This is the side panel that the crank of a music box comes through. It is fitted after the crank is complete, by moving it straight along the shaft.

Take y from the middle of the case, rear positive, and z from the table. The case is 51 mm deep and 38 mm high; up to 50 mm is free. The shaft, 2.5 mm wire, is at y 11, z 22.5. Its arm hangs straight down 11.5 mm to a pin with a 6 mm round knob.

Front and rear walls, 4 mm thick, each have four end fingers 3.8 mm high, centred at z 6, 14, 22 and 30. The 4 mm floor has 4 mm wide tabs at y ±4.5 and ±13.5. The lid turns on a rectangular tab, 3 x 4 mm in section, about y 16.5, z 36.

The outside gets burnt decoration. We need 100,000 a year.

The opening is the main question, since the wall must pass a crank that already has its knob on. I cut a keyhole: a 6.5 mm hole at y 11, z 11 for the 6 mm knob, and a 3.5 mm slot running up to the shaft for the 2.5 mm rod and arm. The shaft never touches the wood.

The panel is 4 mm plywood, laser-cut, because it will be burnt with ornament and every feature is a straight through cut. Slots 4 mm high take the end fingers and slots 4.2 mm wide take the floor's tabs, both with 0.2 mm for glue.

The lid's tab is 5 mm across its diagonal, so it turns in a 5.5 mm hole. That hole reaches z 38.75, above the wall's 38 mm edge. A round ear of 5.3 mm radius therefore rises to 41.3 mm and keeps 2.55 mm of wood round the hole.

CAD program (CadQuery, mm):

```python
"""Right wall, drawn flat: x here is the case's y, y is its z, and the outside faces up.

The left wall is the same panel without the keyhole, so that is drawn first.
"""

import cadquery as cq

DEPTH = 51
HEIGHT = 38
PLY = 4
FINGER, FINGERS, GLUE_PLAY = 4, 4, 0.2
TABS = 4
SIDE_TAB, SIDE_TAB_PITCH = 4, 9
HINGE_Y, HINGE_Z, EAR_R = 16.5, HEIGHT - PLY / 2, 5.3
EAR_HOLE = 5.5  # half a millimetre over the diagonal of the lid's tab
CRANK_SLOT, KNOB_HOLE = 3.5, 6.5  # keyhole that passes the finished crank
SHAFT_Y, SHAFT_Z, CRANK_R = 11, 22.5, 11.5
UPWARD = (True, False)


def make_left_wall():
    ear = cq.Workplane("XY").center(HINGE_Y, HINGE_Z).circle(EAR_R).extrude(PLY)
    ear_hole = cq.Workplane("XY").center(HINGE_Y, HINGE_Z).circle(EAR_HOLE / 2).extrude(PLY)
    fingers = (
        cq.Workplane("XY", origin=(0, (FINGERS + 0.5) * FINGER, 0))
        .rarray(DEPTH - PLY, 2 * FINGER, 2, FINGERS)
        .rect(PLY, FINGER)
        .extrude(PLY)
    )
    side_tabs = (
        cq.Workplane("XY")
        .rarray(SIDE_TAB_PITCH, 1, TABS, 1)
        .rect(SIDE_TAB + GLUE_PLAY, PLY, centered=UPWARD)
        .extrude(PLY)
    )
    return (
        cq.Workplane("XY")
        .rect(DEPTH, HEIGHT, centered=UPWARD)
        .extrude(PLY)
        .union(ear)
        .cut(ear_hole)
        .cut(fingers)
        .cut(side_tabs)
    )


crank_slot = (
    cq.Workplane("XY")
    .center(SHAFT_Y, SHAFT_Z - CRANK_R / 2)
    .slot2D(CRANK_R + CRANK_SLOT, CRANK_SLOT, 90)
    .extrude(PLY)
)
knob_hole = (
    cq.Workplane("XY")
    .center(SHAFT_Y, SHAFT_Z - CRANK_R)
    .circle(KNOB_HOLE / 2)
    .extrude(PLY)
)

result = make_left_wall().cut(crank_slot.union(knob_hole))
```
